Please design the front cover over the drives of a 420 mm wide breaker panel. It comes off for service and carries the operating openings.

Positions are (x from the panel's centre line, height above floor), in mm.
- Clip-in flaps for 36 mm holes: (70, 1112), (70, 952), (138, 1305)
- Clip-in button guards for 30 mm holes: (57, 1325), (107, 1400)
- Lenses with 24.8 mm spigots: (110, 1032), (26, 1456), (84, 1284)
- Lens with 65.8 mm spigot: (-115, 989)
- Gas gauge, 66 mm across, fixed to the tank behind: (-132, 1582)
- Indicators for 92 × 45 mm cutouts: (-20, 1582), (120, 1582)
- M6 threaded posts: (±197, 794) and (±197, 1616), ending 18 mm in front of the panel's side walls

Clips grip sheet up to 2 mm. The door below ends at height 747, with a tongue to the rear from x = 20 to 70; its handle, in front, ends at 749. It lifts 12 mm to come off. Another door begins at 1657. Similar panels adjoin. The enclosure is IP4X: a 1 mm wire must not get in. 300 a year.

This is a shallow pan of 1.5 mm DC01. It is laser-cut, folded on four edges, welded at the corners and powder-coated. The coat, about 0.08 mm a side, makes the sheet 1.66 mm thick, and the clips close. Sheet of 2 mm would come to 2.16 mm, and the clips take only 2 mm.

The face measures 416 × 889 mm, from height 761 to 1650, and leaves 2 mm to each panel edge. The edges fold back 19.5 mm: with the 1.5 mm face on the 18 mm posts, they just meet the side walls. Four 6.6 mm holes take M6 screws, so the cover lifts off forwards.

Flaps, guards and indicators get their stated cutouts. The lenses sit in 25 and 66 mm holes and are glued. The gauge belongs to the tank, not to the cover, so its hole is 70 mm and leaves 2 mm all round for the tank's movement and for weld error.

IP4X bars a 1 mm wire, so three gaps must be shut. The cover shuts two of them. The ring round the gauge is 2 mm wide. A clear acrylic cap, 74 mm inside, 90 mm across its flange and 15 mm deep, is glued over the gauge's hole, and the gauge is read through it. Folds that stop 3.5 mm from the corners, clear of each other's bends, would leave gaps of 2.8 mm. These run on to the corners and are welded shut.

The third gap is the 14 mm slot above the door below. The cover leaves it open, and until it is shut, the enclosure misses IP4X. The side walls' designer is asked for a 2 mm steel strip that shuts it from behind, as a soft lip would give way to the wire. It fills the 360 mm between the side walls' front flanges, level with these, from height 742 to 766, and so laps door and cover by 5 mm each. At each end an ear rises to 785, steps forward on to the flange and is screwed to it at 775, above the lower fold, so that cover and door still come off forwards. The door's designer is asked to move the tongue down 20 mm, to 727: when the door lifts 12 mm, the tongue reaches 739 and stays below the strip. The drive's designer is asked to make the bolt and the shutter that meet the tongue 20 mm longer.

The part in OpenSCAD (millimetres):

```openscad
/* Outgoing cover. */

$fn = 96;
eps = 0.01;

BODY_H = 1650;
SHEET = 1.5;  // 1.66 when coated; the clips take 2
DOOR = 18 + SHEET;  // how far the cover stands proud, on its 18 mm posts
DOOR_GAP = 2;  // and short of the panel's edge

// Feeder panel
width = 420;
floor_z = 505;  // underside of the tank
half = width / 2;
step = floor_z + 255;
switch_z = floor_z + 527;

EDGE_SCREW = 13;  // from the panel's edge
COVER_SCREW = 34;  // below the cover's top, and above step
INDICATOR_Z = 1582;
LIVE_X = -20;
FAULT_X = 120;
INDICATOR_CUTOUT = [92, 45];
gauge = [78 - half, INDICATOR_Z];

FLAP_HOLE = 36;
GUARD_HOLE = 30;
FLAG_HOLE = 25;
GAUGE_HOLE = 70;  // a clear cap is glued over it
SIGHT_HOLE = 66;
BREAKER_Z = 1500;
INPUTS = [[70, 80], [70, -80]];
SWITCH_FLAG = [110, 0];
SIGHT = [-115, -43];
CHARGE_PORT = [138, -195];
CLOSE_BUTTON = [57, -175];
TRIP_BUTTON = [107, -100];
BREAKER_FLAG = [26, -44];
CHARGE_FLAG = [84, -216];

low = step + 1;  // the cover's lower edge, over the floor

module discs(d, spots) {
    for (p = spots) translate(p) circle(d = d);
}

module boxes(size, spots) {
    for (p = spots) translate(p) square(size, center = true);
}

// Section of a block with two rounded front edges.
module section(w, depth, r) {
    hull() {
        for (s = [-1, 1]) translate([s * (w / 2 - r), r]) circle(r);
        translate([-w / 2, r]) square([w, depth - r]);
    }
}

// A block with four rounded front edges: its face on y = 0, its lower edge on z = 0.
module block(w, height, depth, r) {
    intersection() {
        linear_extrude(height) section(w, depth, r);
        translate([0, 0, height / 2]) rotate([0, 90, 0])
            linear_extrude(w, center = true) section(height, depth, r);
    }
}

// A cover with four folded edges, welded shut at the corners; t is also the inside radius.
module pan(w, height, depth, t) {
    difference() {
        block(w, height, depth, 2 * t);
        translate([0, t, t]) block(w - 2 * t, height - 2 * t, depth, t);
    }
}

// Openings in the face, seen as x and z.
module openings() {
    discs(6.6, [for (x = [-1, 1] * (half - EDGE_SCREW),
                     z = [step + COVER_SCREW, BODY_H - COVER_SCREW]) [x, z - low]]);
    discs(GAUGE_HOLE, [gauge - [0, low]]);
    boxes(INDICATOR_CUTOUT, [for (x = [LIVE_X, FAULT_X]) [x, INDICATOR_Z - low]]);

    translate([0, switch_z - low]) {
        discs(SIGHT_HOLE, [SIGHT]);
        discs(FLAP_HOLE, INPUTS);
        discs(FLAG_HOLE, [SWITCH_FLAG]);
    }

    translate([0, BREAKER_Z - low]) {
        discs(FLAP_HOLE, [CHARGE_PORT]);
        discs(FLAG_HOLE, [BREAKER_FLAG, CHARGE_FLAG]);
        discs(GUARD_HOLE, [CLOSE_BUTTON, TRIP_BUTTON]);
    }
}

module cover() {
    difference() {
        pan(width - 2 * DOOR_GAP, BODY_H - low, DOOR, SHEET);
        translate([0, SHEET + eps, 0]) rotate([90, 0, 0])
            linear_extrude(SHEET + 2 * eps) openings();
    }
}

cover();
```
